Air leaves our spray cabin through a low, wide opening in the left wall, and the customer's ducts are round. We need the transition between them.

The opening is 1,220 long and 185 high, with its lower edge 110 above the floor. Two duct spigots of 398.8 mm outside diameter point straight out from the wall, 310 above the floor and 300 either side of the opening's middle. The flow is 12,000 m³/h in all.

With the ducts off, nobody may reach the fan wheels, whose rims turn 237 mm inside the wall's outer face. Panel screws at 60 and a filter hatch from 588 upward must stay free. You may stand out by up to 300 mm. The ducts have their own hangers. Yearly need: 25.

The box has to turn air upward from a slot 185 high into circles 400 high. I make it an open tray, 1,260 × 460 and 240 deep, laser-cut and folded from 2 mm DC01, with its corners welded shut. It spans 80 to 540 above the floor, so it covers the opening and both spigots and clears the screws and the hatch. The depth gives the rising air about 0.30 m², more than the opening's 0.23 m².

The guard is cut into the same sheet, which saves two grilles. Behind each spigot lie rows of slots 20 high at 25 pitch, split by five evenly spaced 10 mm uprights. They sit about 475 mm from the fan wheels; slots of this width call for 120 mm. Each field leaves about 0.08 m² open, so the air passes at roughly 21 m/s. That costs some pressure, which I accept for a guard that can't be left off.

A single upright in each field would let more air through, but it makes too weak a guard. The bars between the slots are 5 × 2 mm; with one upright they are up to 189 mm long, and a push of about 40 N bends one for good. A slot forced wider than 20 then calls for 850 mm, and we have 475. With five uprights no slot is longer than 57 mm, and at that length even one forced to 30 calls for only 200 mm.

The tray's rim is welded to the wall panel and coated with it.

The model, in CadQuery:

```python
"""Exhaust box. The origin is the middle of its outer face, 310 above the floor and 240 out from the wall; x runs along the wall, y up and z in toward the wall."""

import cadquery as cq

SHEET = 2
EXHAUST_L = 1260
EXHAUST_H = 460
EXHAUST_DEPTH = 240
SPIGOT_D = 398.8
SPIGOT_PITCH = 600


def channel(plane, length, width, h, t, lap):
    """A sheet on z = 0 with a flange bent up along two opposite edges. The flanges run past the ends of their bends by lap."""
    y = width / 2 - 2 * t
    bent = (
        cq.Workplane(plane)
        .moveTo(-y, 0)
        .lineTo(y, 0)
        .tangentArcPoint((2 * t, 2 * t))
        .lineTo(y + 2 * t, h)
        .lineTo(y + t, h)
        .lineTo(y + t, 2 * t)
        .tangentArcPoint((-t, -t))
        .lineTo(-y, t)
        .tangentArcPoint((-t, t))
        .lineTo(-y - t, h)
        .lineTo(-y - 2 * t, h)
        .lineTo(-y - 2 * t, 2 * t)
        .tangentArcPoint((2 * t, -2 * t))
        .close()
        .extrude(length / 2, both=True)
    )
    flanges = (
        cq.Workplane(plane)
        .pushPoints([(side * (width - t), h / 2 + t) for side in about(1)])
        .rect(t, h - 2 * t)
        .extrude(length / 2 + lap, both=True)
    )
    return bent.union(flanges)


def pan(w, l, h, t=SHEET):
    """A dry tray on z = 0 with four flanges. Its corners are welded shut, and drawn as they leave the brake"""
    lap = t - 0.3
    return channel("YZ", w - 4 * t, l, h, t, lap).union(channel("XZ", l - 4 * t, w, h, t, lap))


def about(size):
    return -size / 2, size / 2


# slots of 20 keep hands from the fans; five uprights of 10 keep them short, so that their bars stay stiff
slots = (
    cq.Workplane("XY")
    .rarray(67, 25, 6, 15)
    .rect(57, 20)
    .extrude(SHEET)
    .intersect(cq.Workplane("XY").circle(SPIGOT_D / 2 - SHEET - 3).extrude(SHEET))
)

part = pan(EXHAUST_L, EXHAUST_H, EXHAUST_DEPTH)
for x in about(SPIGOT_PITCH):
    part = part.cut(slots.translate((x, 0, 0)))

result = part
```
